- Carries the serial number of a small servo, where it can be read without opening the case.
- Surface: the end face of an anodised aluminium body, 12 mm wide and 11.6 mm high, with its upright edges rounded to 1 mm.
- A mounting bar may pass 0.25 mm in front of this face, and the servo is slid in past it from the side.
- Handled by users; dry rooms, −10 to 45 °C.
- One on each servo, 10,000 a year.

PET film stands handling better than paper and sticks well to a smooth anodised face. Die cutting gives the outline in one stroke.

The rounded edges leave 10 mm of flat width. A label that takes all of it leaves nothing for errors in cutting and placing: stuck on 0.3 mm to one side, it bends 0.3 mm round a corner, where it would start to lift. This one is therefore 9 mm wide, which leaves 0.5 mm of flat on each side. It is 7.4 mm high, well within the 11.6 mm of the face.

The film is 0.1 mm thick, so 0.15 mm remains to the bar and the label isn't scraped when the servo slides in. Corners of 1.2 mm radius give fingers and the bar no sharp tip to catch.

CAD program (build123d, mm):

```python
"""Serial label."""

from build123d import *

LABEL_T = 0.1
SERIAL_W = 9.0  # leaves 0.5 of the flat on each side
SERIAL_H = 7.4
SERIAL_R = 1.2

with BuildPart() as label:
    with BuildSketch():
        RectangleRounded(SERIAL_H, SERIAL_W, SERIAL_R)
    extrude(amount=LABEL_T)

result = label.part
```
